Please design the front bearing plate of a small double gear train in a pressure gauge. It closes the movement once all the shafts are standing in the rear plate.

Measured from the point midway between the two pointer shafts, the journals stand at (0, 3.5), (0, -3.5), (-13.04, 6.99) and (13.5, -3.5). All are 1.22 mm in diameter and run in oil. Two pillars at (-4.64, 4.74) and (4.8, -3.5) hold the plate 7 mm in front of the rear one, with 1.75 mm tenons to be riveted over. The dial's back, ribs included, lies 2.3 mm in front of the pillars' shoulders; the riveted heads need 0.4 mm of that. The gears are of module 0.3, and forces are a few newtons at most. Quantity: 20,000 a year.

Only six holes matter here, so the plate is simply the shape that joins them: the four-sided figure between the bearings, grown by 3 mm all round. That makes about 32.5 x 16.5 mm. Both pillars fall on the figure's edges, and 2.1 mm of metal remains outside their holes for riveting.

It is blanked from C260 brass, 0.91 mm thick. With the 0.4 mm heads this leaves about 1 mm to the dial's ribs. The bearings are drilled afterwards in a jig to 1.25 mm H9, which gives the journals 0.03 mm of play, and within a 0.05 mm position zone. Fine teeth need that, because an error in this plate tilts the shafts and changes the mesh. The pillar holes are 1.8 mm, so the tenons enter with 0.05 mm of play and swell to fill them when riveted.

CAD program (FreeCAD, mm):

```python
"""Top plate."""

import FreeCAD as App
import Part
from FreeCAD import Vector
from math import cos, radians, sin

BOILER, PUMP = 1, -1  # the hand: which way the sector turns under pressure
SHAFT_Y = 3.5
TOP_T = 0.91
TOP_MARGIN = 3
BEARING_D = 1.25
MODULE = 0.3
PINION_TEETH = 10
WHEEL_TEETH = 80
TRAIN_TURN = {BOILER: -15, PUMP: 0}
PILLAR_R = 8.7
TENON_D = 1.8
CENTRES = MODULE * (PINION_TEETH + WHEEL_TEETH) / 2


def polar(r, angle):
    return Vector(r * cos(radians(angle)), r * sin(radians(angle)), 0)


def placed(point, hand):
    """A point of the layout, in the system of that hand."""
    return point * hand


PINION = Vector(0, SHAFT_Y, 0)
PIVOT = {hand: PINION - polar(CENTRES, turn) for hand, turn in TRAIN_TURN.items()}
PILLAR = {hand: PIVOT[hand] + polar(PILLAR_R, turn) for hand, turn in TRAIN_TURN.items()}
PILLARS = [placed(PILLAR[hand], hand) for hand in TRAIN_TURN]
BEARINGS = [placed(point, hand) for hand in TRAIN_TURN for point in (PINION, PIVOT[hand])]

outline = Part.Face(Part.makePolygon(BEARINGS + BEARINGS[:1])).makeOffset2D(TOP_MARGIN)
holes = [Part.makeCylinder(TENON_D / 2, TOP_T, point) for point in PILLARS]
holes += [Part.makeCylinder(BEARING_D / 2, TOP_T, point) for point in BEARINGS]
plate = outline.extrude(Vector(0, 0, TOP_T)).cut(holes)

result = plate
Part.show(result)
```
